A fork is wanted to join a steam engine's valve rod to the swinging link that drives it. It is also where the valve's height is set.

From the pivot's axis:
- Link eye: 2 mm thick, 6 mm across, leaning up to 2.4° each way.
- Pivot: a shoulder screw with a 2.96 mm shank and an M2 end; its lengths will follow the fork.
- Valve rod: M2.5 thread, coming from above and ending at 3.6 mm. It turns in the fork for setting, and a standard thin nut then locks it.
- Room above: 10 mm at the top of travel, locknut included.

The load is about 5 N, push and pull, up to 1,500 times a minute. Condensate drips down the rod. Number a year: 50.

The fork is turned from brass C360 bar, 7 mm across, then slotted and cross-drilled. Brass stands the condensate, and the round form needs no milling outside.

The slot is 2.2 mm wide, giving the link 0.2 mm of side play, and its root is 3.4 mm above the pivot, 0.4 mm clear of the eye. Each cheek is 2.4 mm thick at the middle. One is reamed to 3 mm for the screw's shank and the other is tapped M2, so the screw tightens on its shoulder without pinching the fork.

Above the slot, M2.5 runs right through to the top at 6.5 mm, and 2.9 mm of it is engaged by the rod. One turn of the rod moves the valve 0.45 mm. With the thin nut the stack leaves about 2 mm at the top of travel.

CAD program (CadQuery, mm):

```python
"""Valve clevis."""

import cadquery as cq

FLOAT = 0.2  # side play of rods in their forks
EDGE = 0.3  # broken edges
PITCH = {2: 0.4, 2.5: 0.45, 3: 0.5, 4: 0.7, 5: 0.5, 7: 0.5}
EYE_R = 3
PIN_D = 3  # reamed hole for the pivot screw's shank
ROD_THREAD = 2.5
LINK_T = 2
VALVE_CLEVIS_D, VALVE_CLEVIS_TOP, VALVE_FORK_END = 7, 6.5, 3
FORK_ROOT = EYE_R + 0.4
SHEAVE_W = LINK_T + FLOAT


def fork(body, across, end, top, slot):
    """Slots a clevis, and gives it the rod's thread and the hole of its pin: reamed toward -y, tapped toward +y."""
    gap = cq.Workplane("XY", origin=(0, 0, -end)).box(
        2 * across, slot, FORK_ROOT + end, centered=(True, True, False)
    )
    thread_end = FORK_ROOT - 2 * PITCH[ROD_THREAD]
    thread = (
        cq.Workplane("XY", origin=(0, 0, thread_end))
        .circle(ROD_THREAD / 2)
        .extrude(top - thread_end)
    )
    reamed = cq.Workplane("XZ").circle(PIN_D / 2).extrude(across)
    tapped = cq.Workplane("XZ").circle(2 / 2).extrude(-across)
    return body.cut(gap).cut(thread).cut(reamed).cut(tapped)


body = (
    cq.Workplane("XY", origin=(0, 0, -VALVE_FORK_END))
    .circle(VALVE_CLEVIS_D / 2)
    .extrude(VALVE_FORK_END + VALVE_CLEVIS_TOP)
    .edges("%CIRCLE")
    .chamfer(EDGE)
)

result = fork(body, VALVE_CLEVIS_D, VALVE_FORK_END, VALVE_CLEVIS_TOP, SHEAVE_W)
```
